A small servo motor turns the last joint of a welding arm through a pair of spur gears, and after them hypoid and bevel gears that reduce by about 50 to 1. Please design the gear on the motor's shaft.

Datum: the motor's face, on its axis.
- Shaft: 9 mm, from a shoulder at 9 mm to its end at 24 mm, with a 3 mm key and an M4 thread in the end.
- Mating wheel: module 1, 25 teeth, 20°, centre distance 25 mm, teeth from 14 to 24 mm.
- The pocket round the gear is 28.6 mm across and closed at 30 mm; the retaining screw's head must fit too.

Torque is 1.3 N m rated and 2 N m peak, reversing all day at up to 5,000 rpm, in grease. The joint positions a laser, so play matters. Yearly need: 300.

The ratio is one to one: the 25 mm centre distance and the wheel's 25 teeth of module 1 call for 25 teeth here. The tip circle is then 27 mm, 0.8 mm clear of the pocket all round.

At peak the tooth force is 2 / 0.0125 = 160 N. Bending is light, 160 / (10 × 1 × 0.34) = 47 MPa, but contact stress comes to about 540 MPa, millions of times over. That calls for hard flanks, so the gear is hobbed in 16MnCr5 and case-hardened. The bore is ground afterwards to run true on the shaft, and the teeth are thinned by only 0.05 mm for play.

The teeth run from 13 to 24.3 mm and overlap the wheel at both ends. A 16 mm hub reaches back to the shaft's shoulder. The front face stands 0.3 mm beyond the shaft's end, so a washer under the M4 screw clamps the gear and not the shaft. Over the keyway's corners, 5.2 mm of steel remains below the tooth roots and 1.9 mm in the hub.

The part in build123d (millimetres):

```python
"""J6 pinion."""

import cmath
from math import acos, cos, degrees, pi, radians, sin, tan
from typing import NamedTuple
from build123d import *

PRESSURE_ANGLE = 20
CENTRE = (0, 0)


class Gear(NamedTuple):
    module: float
    teeth: int
    start: float
    end: float
    backlash: float


def polar(r, angle, about=CENTRE):
    return about[0] + r * cos(radians(angle)), about[1] + r * sin(radians(angle))


def circle(r, count, first=0, about=CENTRE):
    return [polar(r, first + 360 * k / count, about) for k in range(count)]


def rect(u0, u1, v0, v1, r=0):
    return [(u0, v0, r), (u1, v0, r), (u1, v1, r), (u0, v1, r)]


def point(face, level, u=0, v=0):
    return {"X": (level, u, v), "Y": (u, level, v), "Z": (u, v, level)}[face[-1]]


class Motor(NamedTuple):
    """A housed servo motor. Its face is z = 0, its shaft points to -z and its sockets lie on +x."""
    side: float
    pilot: float
    bolts: tuple  # circle, thread, flange thickness
    lengths: tuple  # stator, brake, encoder
    rotor: float
    shaft: tuple  # diameter, shoulder, end, key, thread in its end
    box: tuple  # height, half width, level of the sockets, way they face, offset

    @property
    def holes(self):
        return circle(self.bolts[0] / 2, 4, 45)

    @property
    def o_ring(self):
        return self.pilot + 4

    @property
    def sockets(self):
        return [(self.side / 2 + self.box[0] / 2 + 1, self.box[4] + v * self.box[1] / 2, self.box[2]) for v in (-1, 1)]


WRIST_MOTOR = Motor(60, 50, (70, 4, 6), (64, 25, 17), 32, (9, 9, 24, 3, 4), (19, 17, 28, 1, -3.5))


def tip(g):
    return g.module * (g.teeth + 2) / 2


J6_PINION = Gear(1, 25, -24.3, -13, 0.05)


def motor_pinion_profile(g):
    return [(4.5, g.start, -0.3), (tip(g), g.start, -0.3), (tip(g), g.end, -0.3), (8, g.end, 0.5), (8, -9, -0.3), (4.5, -9, -0.3)]


def trace(outline):
    """The runs of an outline as complex points: (from, to) for a line, (from, to, middle, centre) for an arc."""
    spots, corners = [complex(*c[:2]) for c in outline], []
    for k, p in enumerate(spots):
        r = outline[k][2] if len(outline[k]) > 2 else 0
        a, b = ((q - p) / abs(q - p) for q in (spots[k - 1], spots[(k + 1) % len(spots)]))
        half = abs(cmath.phase(b / a)) / 2
        if r > 0:
            inward = (a + b) / abs(a + b)
            centre = p + inward * r / sin(half)
            corners.append((p + a * r / tan(half), p + b * r / tan(half), centre - inward * r, centre))
        else:
            corners.append((p - a * r, p - b * r))
    runs = [run for k, c in enumerate(corners) for run in (c, (c[1], corners[(k + 1) % len(corners)][0]))]
    return [run for run in runs if abs(run[1] - run[0]) > 1e-6]


def across(axis, level=0):
    return {"X": Plane.YZ.offset(level), "Y": Plane.XZ.offset(-level), "Z": Plane.XY.offset(level)}[axis[-1]]


def sketch(outline, plane=Plane.XY):
    spot = lambda p: plane.from_local_coords((p.real, p.imag, 0))
    return Face(Wire([Edge.make_three_point_arc(spot(r[0]), spot(r[2]), spot(r[1])) if len(r) > 2 else Edge.make_line(spot(r[0]), spot(r[1])) for r in trace(outline)]))


def pad(outline, axis, start, end, mode=Mode.ADD):
    """Extrudes an outline between two levels."""
    return extrude(sketch(outline, across(axis, start)), end - start, dir=point(axis, 1), mode=mode)


def turn(profile, axis="Z", at=CENTRE, mode=Mode.ADD):
    """Revolves a profile."""
    origin, radial, along = Vector(point(axis, 0, *at)), Vector(point(axis, 0, 1, 0)), Vector(point(axis, 1))
    return revolve(sketch(profile, Plane(origin, radial, radial.cross(along))), Axis(origin, along), mode=mode)


def flank(module, teeth, backlash):
    """One involute flank from root to tip, as (radius, half the tooth's angle)."""
    pitch, involute = module * teeth / 2, lambda a: tan(a) - a
    base, root, tip = pitch * cos(radians(PRESSURE_ANGLE)), pitch - 1.25 * module, pitch + module
    half = lambda r: degrees((pi * module / 2 - backlash) / 2 / pitch + involute(radians(PRESSURE_ANGLE)) - involute(acos(min(base / r, 1))))
    low = max(base, root)
    return [(root, half(low))] * (low > root) + [(r, half(r)) for r in (low + (tip - low) * k / 2 for k in range(3))]


def cut_teeth(g):
    """Cuts the gaps of a spur gear; a tooth lies on +x."""
    side, step = flank(g.module, g.teeth, g.backlash), 360 / g.teeth
    a, b = [polar(r, half) for r, half in side], [polar(r, step - half) for r, half in side]
    with BuildSketch(Plane.XY.offset(g.start)) as gap:
        with BuildLine():
            ThreePointArc(*a[-3:])
            Polyline(a[-1], polar(side[-1][0] + g.module, step / 2), b[-1])
            ThreePointArc(*b[-3:])
            Polyline(*b[:-2][::-1], *a[:-2])
        make_face()
    extrude([gap.sketch.face().rotate(Axis.Z, k * step) for k in range(g.teeth)], g.end - g.start, dir=(0, 0, 1), mode=Mode.SUBTRACT)


def keyway_reach(d, width):
    return d / 2 + 0.4 * width + 0.2


def keyway(d, width):
    pad(rect(0, keyway_reach(d, width), -width / 2, width / 2), "Z", -1000, 1000, Mode.SUBTRACT)


profile = motor_pinion_profile(J6_PINION)
gear = J6_PINION
d = WRIST_MOTOR.shaft[0]
key = WRIST_MOTOR.shaft[3]

with BuildPart() as p:
    turn(profile)
    keyway(d, key)
    cut_teeth(gear)

result = p.part
```
